- Front housing of a spraying drone. It joins three folding arms to two beams and shelters the electronics.
- Datum: x = 0 in the middle, y = 0 at the beams' mid-length, z = 0 on the ground; the nose points to −y.
- Beams: 25 × 80 mm, centred at x = ±187.5, z = 506 to 586, ending at y = −215. Vertical M5 bolts at y = −162 and −202, with a 3 mm aluminium strap under their heads. Below each beam they hold a cast leg socket, which is also screwed to the side hinge's anchor and takes the pull of the arms' moment off the housing's beam joint.
- Side hinges: centred at (±195, −261, 548), facing outward, swept 18° forward, rising 1°, rolled 16° with the top forward.
- Front hinge: centred at (0, −384, 556), facing forward, rising 11°.
- Each hinge: four 9 mm bosses on 42 × 50 mm, the 50 mm upright at the sides and level in front, and a 44 mm cable way. Metal anchors back it inside.
- M5 studs along x, seated at (±226, −192, 571).
- Inside: a 180 × 96 mm board. On top: three 94 × 60 mm modules, 100 mm apart, and an upward radar on two screws at (±30, −322), with its cable way at (60, −345).
- Covers: screwed to the deck at (±120, −350) and (±160, −234), and from below to ears on the rim at (±110, −402) and (±110, −207).
- Two 26 mm cable ways through the rear wall, at x = ±155, z = 528.
- Lift: 183 N per arm, 790 mm out at the sides, 490 mm in front.
- Spray and hosing; a 2 mm aluminium plate closes it below and ties the three anchors together. 20,000 a year.

Housing, beam joints and hinge faces can be one piece, and 20,000 a year pays for the mould. I choose PA6-GF30 for stiffness, with a 3.5 mm wall.

- The tub opens downward, so the core leaves that way. The hinge faces' own rise of 1° and 11° serves as draft.
- Two horns saddle the beams over 65 mm. Their walls spread the bending, and the M5 bolts pass down through the roof.
- Ribs under the deck stiffen it between the hinges. Posts and bosses for board and modules hang from the same deck. The board's posts have blind holes, so its screws do not pierce the deck.
- Hollow posts on the horns carry the two studs, which keeps thick lumps out of the moulding.
- The holes for the hinges' bosses and cables are drilled afterwards in one jig. Moulded, they would need slides in three directions, and their angles would vary with shrinkage. Drilled together, the three arms stand true to each other.

CAD program (build123d, mm):

```python
"""Front frame. The drone's rear housing, which holds the battery, shares this program; rear = False leaves its features out."""

import math
from build123d import *

X, Y, Z = Vector(1, 0, 0), Vector(0, 1, 0), Vector(0, 0, 1)
BOTH = (1, -1)
CUT = Mode.SUBTRACT
DRAFT = 1
RIB_ROOT = 0.8
REAM_SHORT = 0.6
CLEAR = {3: 3.4, 4: 4.5, 5: 5.5, 6: 6.6}  # ISO 273, medium
PILOT_SMALL, PILOT_LARGE = 2.3, 3.1  # for tapping screws 2.9 and 3.9
SIDE_ROOT, SIDE_SWEEP, SIDE_RISE, SIDE_REACH = (195, -261, 548), 18, 1, 790
END_ROOT, END_RISE, END_REACH = (0, -384, 556), 11, 490
CANT, FOLD = 16, 108  # lean of the side hinge pins, and how far an arm folds
FACE_X = 40
PIN_Y = 37
FLANGE_BOSS = 9
FLANGE_SCREWS = [(21 * a, 25 * b) for a in BOTH for b in BOTH]
CABLE_WAY = 44
STOW_LEVER = 49
STOW_Y = 33
STOW_H = 5
STOW_GAP = 0.1
STRIKER_STAND = 13
STRIKER_PAD = 4
POST_W = 26
POST_WALL = 3
SEAT_Z = 14
MOTOR_LIFT = 6
RIM_Z, DECK_Z, DECK_BOSS, FRAME_WALL, FRAME_Y = 506, 590, 5, 3.5, -215
BEAM_X = 187.5
BEAM_H = 80
HORN_Y = -150
BEAM_BOLTS = (-162, -202)
HORN_HALF = 16.8
HORN_TOP = 588.5
TRUNK_X, TRUNK_Z, TRUNK_WAY = 155, 528, 26
BAY_HALF, BAY_Y = 122, -292
NOSE_EARS = [(s * 110, y) for s in BOTH for y in (-402, -207)]
TAIL_EARS = [(s * x, y) for s in BOTH for x, y in ((110, -402), (177, -345))]
NOSE_WELLS = [(s * x, y) for s in BOTH for x, y in ((120, -350), (160, -234))]
TAIL_WELLS = [(s * x, y) for s in BOTH for x, y in ((85, -359), (148, -335))]
MAIN_Y = -274
MAIN_Z = 580
MAIN_SCREWS = [(a * 48, b * 42) for a in BOTH for b in BOTH]
POWER_Y = -334
POWER_Z = 570
POWER_SCREWS = [(a * 52, b * 28) for a in BOTH for b in BOTH]
MODULE_Y = -256
MODULE_SCREW = 42
MODULES = {"Avionics board": (-100, -72), "Spray board": (0, 0), "Radio board": (100, 72)}  # x of the module and of its plug
STACK_Y = -238
COAX_X = 120
SKY_RADAR_Y = -322
SKY_WAY = (60, -345)
GNSS_WAY = (160, -282)
DECK_WAY_D = 10
GNSS_Y = 300
GNSS_SCREWS = (152, 166)
PACK_Y = 220
PACK_SIZE = (240, 140)
SHELF_T = 3
PACK_PLUG_Y = 314
BUTTON_X = 161
BUTTON_Y = 236
DETENT_R = 8
DETENT_D = 5
DETENT_L = 8
GUIDE_PLAY = 0.4
GUIDE_RIB_T = 3.4
GUIDE_RIBS_Y = (232, 270)
GUIDE_RIB_X = 92
INLET_SIZE = (70, 24)


def outline(points, r=0):
    """A polygon with its corners rounded; a point's third number is a radius of its own."""
    flat = [Vector(p[0], p[1]) for p in points]
    turn = sum(a.cross(b).Z for a, b in zip(flat, flat[1:] + flat[:1]))
    face = Face(Wire.make_polygon(flat if turn > 0 else flat[::-1]))
    for p, corner in zip(points, flat):
        if radius := p[2] if len(p) > 2 else r:
            face = face.fillet_2d(radius, [face.vertices().sort_by_distance(corner)[0]])
    return face


def span(x0, x1, y0, y1, r=0):
    return outline([(x0, y0), (x1, y0), (x1, y1), (x0, y1)], r)


def rect(w, h, r=0, at=(0, 0)):
    return span(at[0] - w / 2, at[0] + w / 2, at[1] - h / 2, at[1] + h / 2, r)


def pad(sketch, z0, z1, slope=0, on=Plane.XY, mode=Mode.ADD):
    """Extrudes a sketch from z0 to z1 over a plane, narrowing by slope degrees of draft."""
    start = Plane(on.origin + on.z_dir * z0, on.x_dir, on.z_dir * math.copysign(1, z1 - z0))
    with BuildPart(mode=Mode.PRIVATE) as feature:
        extrude(on.offset(z0) * sketch, abs(z1 - z0), start.z_dir)
        if slope:
            draft([f for f in feature.faces() if abs(f.normal_at().dot(on.z_dir)) < 0.01], start, slope)
    add(feature.part, mode=mode)


def spin(profile, at=(0, 0, 0), along=Z, mode=Mode.ADD):
    """Revolves a profile of (radius, height) about an axis."""
    frame = Plane(at, z_dir=along)
    revolve(frame.location * (Plane.XZ * outline(profile)), Axis(at, along), mode=mode)


def peg(d, z0, z1, at=(0, 0), slope=0, on=Plane.XY, mode=Mode.ADD):
    """A round boss or hole, d across at z0."""
    tip = d / 2 - abs(z1 - z0) * math.tan(math.radians(slope))
    spin([(0, z0), (d / 2, z0), (tip, z1), (0, z1)], on.from_local_coords(at), on.z_dir, mode)


def blend(builder, r):
    """Rounds the corners that the last feature has made with the rest."""
    fillet(builder.edges(Select.NEW).sort_by(Axis.X).sort_by(Axis.Y).sort_by(Axis.Z), r)


def hole(at, along, d, depth, **more):
    """A machined hole. more: tap and tap_depth, ream, countersink, or angle=180 for a flat bottom."""
    return dict(at=tuple(Vector(at)), along=tuple(Vector(along)), d=d, depth=depth, **more)


def drill(holes):
    for h in holes:
        r, deep = h["d"] / 2, h["depth"]
        wide, until = h.get("tap", h.get("ream", 0)) / 2, h.get("tap_depth", deep - REAM_SHORT)
        mouth = [(wide, -1), (wide, until), (r, until)] if wide else [(r, -1)]
        if sunk := h.get("countersink", 0) / 2:
            mouth = [(sunk + 1, -1), (r, sunk - r)]
        spin([(0, -1), *mouth, (r, deep), (0, deep)], h["at"], h["along"], CUT)


def heading(yaw, rise):
    """The direction that is turned by yaw from +x about z and lifted by rise."""
    a, b = math.radians(yaw), math.radians(rise)
    return Vector(math.cos(a) * math.cos(b), math.sin(a) * math.cos(b), math.sin(b))


def faceted(facets, r, wall=0):
    """A body with flat facets (a point, yaw and rise of the normal) on both sides of x = 0, its edges rounded to r. With wall: the room inside it."""
    with BuildPart(mode=Mode.PRIVATE) as body:
        Box(2000, 2000, 2000)
        for (x, y, z), yaw, rise in facets:
            n = heading(yaw, rise)
            for s in BOTH[:1 + (abs(n.X) > 1e-6)]:
                split(bisect_by=Plane((s * x, y, z), z_dir=(s * n.X, n.Y, n.Z)).offset(-r), keep=Keep.BOTTOM)
        offset(amount=r - wall, kind=Kind.ARC)
    return body.part


class Arm:
    """The frames of one arm. sx: its side; sy: -1 in front, 1 behind; hand: 1 if its rotor turns anticlockwise from above."""

    def __init__(self, n, sx, sy, hand):
        self.n, self.sx, self.sy, self.hand = n, sx, sy, hand
        x, y, z = SIDE_ROOT if sx else END_ROOT
        yaw = 90 - 90 * sx + sx * sy * SIDE_SWEEP if sx else 90 * sy
        self.reach = SIDE_REACH if sx else END_REACH
        self.rise = SIDE_RISE if sx else END_RISE
        self.roll = 90 + 90 * sx * sy + sx * CANT if sx else -90
        self.root = Pos(sx * x, -sy * y, z) * Rot(0, 0, yaw) * Rot(0, -self.rise, 0)
        self.hinge = self.root * Rot(self.roll, 0, 0)
        self.folded = self.hinge * Pos(FACE_X, PIN_Y) * Rot(0, 0, FOLD) * Pos(-FACE_X, -PIN_Y)
        self.tip = self.root * Pos(self.reach, 0, 0)
        self.motor = self.tip * Pos(0, 0, SEAT_Z + MOTOR_LIFT)


def point(frame, x=0, y=0, z=0):
    return (frame * Pos(x, y, z)).position


def way(frame, direction):
    return point(frame, *direction) - frame.position


def aimed(at, z_dir, x_dir=None):
    return Plane(origin=at, x_dir=x_dir, z_dir=z_dir).location


ARMS = [Arm(1, 0, -1, 1), Arm(2, 1, -1, -1), Arm(3, 1, 1, 1), Arm(4, 0, 1, -1), Arm(5, -1, 1, 1), Arm(6, -1, -1, -1)]
HERE = Location()
ABOUT = Rot(0, 0, 180)
DECK_LOW, BEAM_TOP = DECK_Z - FRAME_WALL, RIM_Z + BEAM_H
TUB = [(SIDE_ROOT, -SIDE_SWEEP, SIDE_RISE), (END_ROOT, -90, END_RISE), ((0, FRAME_Y, RIM_Z), 90, DRAFT),
       ((0, 0, DECK_Z), 0, 90), ((0, 0, RIM_Z - 20), 0, -90)]
HORN_END = Plane((0, HORN_Y, RIM_Z), z_dir=heading(90, 3))  # the mould's halves shut on each other here


def battery_bay(grow=0):
    """Cuts the notch of the rear tub in which the battery stands."""
    r = 1.6 + grow
    pad(span(-BAY_HALF - r, BAY_HALF + r, BAY_Y - r, -100, 12 + grow), DECK_Z + 2, RIM_Z - 22, DRAFT, mode=CUT)


BUTTONS = [Pos(s * BUTTON_X, BUTTON_Y, DECK_Z) * turn for s, turn in zip(BOTH, (HERE, ABOUT))]
DETENT_AT = Vector(0, DETENT_R, SHELF_T)


def beside_buttons(at):
    """The same spot beside both turn latches, as the rear tub is drawn."""
    return [tuple(point(ABOUT * button, *at))[:2] for button in BUTTONS]


def battery_guides():
    """Ribs that follow the pack's taper, with a ramp on top to lead it in."""
    taper = math.tan(math.radians(DRAFT))
    w, h = (size / 2 - (DECK_Z + SHELF_T - RIM_Z) * taper + GUIDE_PLAY for size in PACK_SIZE)
    with BuildPart(mode=Mode.PRIVATE) as rib:
        pad(span(-1, 6, -GUIDE_RIB_T / 2, GUIDE_RIB_T / 2), RIM_Z, DECK_LOW, DRAFT / 2)
        split(bisect_by=Plane((0, 0, RIM_Z), z_dir=heading(0, -DRAFT)))
        split(bisect_by=Plane((4.8, 0, DECK_LOW - 1), z_dir=heading(0, -18)))
    for s in BOTH:
        for y in GUIDE_RIBS_Y:
            add(Pos(s * w, -y) * Rot(0, 0, 90 - 90 * s) * rib.part)
        add(Pos(s * GUIDE_RIB_X, -PACK_Y - h) * Rot(0, 0, -90) * rib.part)


def deck_bosses(rear):
    """What hangs under the deck: (x, y, lowest z, pilot hole)."""
    low = DECK_LOW - DECK_BOSS
    if rear:
        return [*((x, y, low - 3, PILOT_LARGE) for x, y in TAIL_WELLS),
                *((s * x, -GNSS_Y, low - 3, PILOT_LARGE) for s in BOTH for x in GNSS_SCREWS),
                *((x, y, low, 5) for x, y in beside_buttons((0, 0))), *((x, y, low, DETENT_D) for x, y in beside_buttons(DETENT_AT))]
    return [*((x, y, low - 3, PILOT_LARGE) for x, y in NOSE_WELLS),
            *((x + s * MODULE_SCREW, MODULE_Y, low, PILOT_SMALL) for x, _ in MODULES.values() for s in BOTH),
            *((s * 30, SKY_RADAR_Y, low, PILOT_SMALL) for s in BOTH)]


def board_posts(rear):
    return [(x, POWER_Y + y, POWER_Z) for x, y in POWER_SCREWS] if rear else [(x, MAIN_Y + y, MAIN_Z) for x, y in MAIN_SCREWS]


def striker_pad(arm):
    """The middle of a striker's ball; z leads to the folded arm's magnet."""
    return arm.folded * STOW_SEAT * under(z=STOW_H + STOW_GAP + STRIKER_PAD)


def striker_seat(arm):
    return aimed(striker_pad(arm).position - X * arm.sx * STRIKER_STAND, X * arm.sx)


def tub_seats(rear):
    return [(ABOUT if rear else HERE) * striker_seat(arm) for arm in ARMS if arm.sx and (arm.sy > 0) == rear]


def striker_posts(rear, wall=0):
    """A hollow post on each horn carries the striker of a folded arm."""
    posts = []
    for x, y, z in (seat.position for seat in tub_seats(rear)):
        s, face = math.copysign(1, x), abs(x) + (z - RIM_Z) * math.tan(math.radians(DRAFT / 2))
        with BuildPart(mode=Mode.PRIVATE) as post:
            pad(span(s * (BEAM_X + (HORN_HALF - 1 if wall else 5)), s * (face - wall), y - POST_W / 2 + wall, y + POST_W / 2 - wall, 5 - wall), RIM_Z, z + 15 - wall, DRAFT / 2)
            fillet(post.edges().group_by(Axis.Z)[-1], 4 - wall)
        posts.append(post.part)
    return posts


def tub_holes(rear):
    """Drilled in one jig, so that the three arms stand true to each other."""
    holes = [hole((s * TRUNK_X, FRAME_Y, TRUNK_Z), -Y, TRUNK_WAY, 5.5, angle=180) for s in BOTH]
    holes += [hole(seat.position, way(seat, -Z), CLEAR[5], POST_WALL + 2) for seat in tub_seats(rear)]
    for arm in ARMS:
        if (arm.sy > 0) == rear:
            frame = (ABOUT if rear else HERE) * arm.hinge
            holes += [hole(point(frame, 0, y, z), way(frame, -X), FLANGE_BOSS, FRAME_WALL + 1) for y, z in FLANGE_SCREWS]
            holes.append(hole(point(frame), way(frame, -X), CABLE_WAY, FRAME_WALL + 1, angle=180))
    return holes


def horn_rooms():
    with BuildPart() as rooms:
        for s in BOTH:
            pad(span(s * BEAM_X - 13.4, s * BEAM_X + 13.4, FRAME_Y - 1.4, HORN_Y + 10), RIM_Z - 5, BEAM_TOP, DRAFT / 2)
        fillet(rooms.edges().filter_by(Axis.Y).group_by(Axis.Z)[-1], 2)
        fillet(rooms.faces().group_by(Axis.Y)[0].edges(), 0.7)
        split(bisect_by=HORN_END, keep=Keep.BOTTOM)
    return rooms.solids()


def tub_room(rear):
    with BuildPart() as room:
        add(faceted(TUB, 6, FRAME_WALL))
        if rear:
            battery_bay(FRAME_WALL)
            blend(room, FRAME_WALL / 2)
        with BuildPart(mode=CUT):  # ribs
            for s in BOTH:
                pad(rect(2.4, 100, 0.8, (s * 106, -342)), DECK_LOW + 1, DECK_LOW - 14, DRAFT)
                pad(rect(40, 3, 0.9, (s * 182, -315)), DECK_LOW + 1, RIM_Z + 6, DRAFT / 2)
            pad(rect(360, 2.4, at=(0, -347 if rear else -359)), DECK_LOW + 1, DECK_LOW - 11, DRAFT)
        blend(room, RIB_ROOT)
        for x, y, low, pilot in deck_bosses(rear):
            peg(2 * pilot + 2.5, DECK_LOW + 1, low, (x, y), DRAFT, mode=CUT)
        for x, y, low in board_posts(rear):
            peg(6, DECK_LOW + 1, low, (x, y), DRAFT / 2, mode=CUT)
            peg(PILOT_SMALL + 0.1, low, DECK_Z - 1.4, (x, y), DRAFT / 2)
    return room.part


STOW_SEAT = aimed(Vector(FACE_X, STOW_Y) + heading(-DRAFT, 0) * STOW_LEVER, heading(90 - DRAFT, 0))


def under(x=0, y=0, z=0):
    """A place that looks down."""
    return Pos(x, y, z) * Rot(0, 180, 0)


raw = False
rear = False
raw = raw

with BuildPart() as tub:
    add(faceted(TUB, 6))
    if rear:
        battery_bay()
    split(bisect_by=Plane.XY.offset(RIM_Z))
    if rear:
        battery_guides()
    for s in BOTH:  # horns that saddle the side beams
        pad(span(s * BEAM_X - HORN_HALF, s * BEAM_X + HORN_HALF, FRAME_Y - 9, HORN_Y + 1), RIM_Z, DECK_Z, DRAFT / 2)
    split(bisect_by=HORN_END, keep=Keep.BOTTOM)
    add(striker_posts(rear))
    blend(tub, POST_WALL / 2)
    add(striker_posts(rear, POST_WALL), mode=CUT)
    pad(span(-250, 250, FRAME_Y - 1, 0), HORN_TOP, DECK_Z, -DRAFT, mode=CUT)
    for at in TAIL_EARS if rear else NOSE_EARS:
        peg(22, RIM_Z, RIM_Z + 4, at, DRAFT)
        peg(9, RIM_Z + 3, RIM_Z + 11, at, DRAFT)
        peg(PILOT_LARGE, RIM_Z, RIM_Z + 11, at, mode=CUT)
    add(tub_room(rear), mode=CUT)
    add(horn_rooms(), mode=CUT)
    for at in ((s * BEAM_X, y) for s in BOTH for y in BEAM_BOLTS):
        peg(CLEAR[5], BEAM_TOP, DECK_Z, at, mode=CUT)
    if rear:
        windows = [rect(*(v + 2 for v in INLET_SIZE), 4, (0, -PACK_PLUG_Y))]
    else:
        windows = [*(rect(22, 12, 2, (x, STACK_Y)) for _, x in MODULES.values()), *(rect(18, 48, 4, (s * COAX_X, MODULE_Y)) for s in BOTH)]
    for at in [(s * GNSS_WAY[0], GNSS_WAY[1]) for s in BOTH] if rear else [SKY_WAY]:
        peg(DECK_WAY_D, DECK_Z, DECK_LOW, at, DRAFT / 2, mode=CUT)
    for window in windows:
        pad(window, DECK_Z + 2, DECK_LOW - 0.5, 2, mode=CUT)
    for x, y, low, pilot in deck_bosses(rear):
        peg(pilot, low, DECK_Z, (x, y), mode=CUT)
    for at in beside_buttons(DETENT_AT) * rear:  # each ball plunger is pressed down onto this floor
        peg(DETENT_D + 1, DECK_LOW - DECK_BOSS, DECK_Z + SHELF_T - DETENT_L, at)
    if not raw:
        drill(tub_holes(rear))

result = tub.part
```
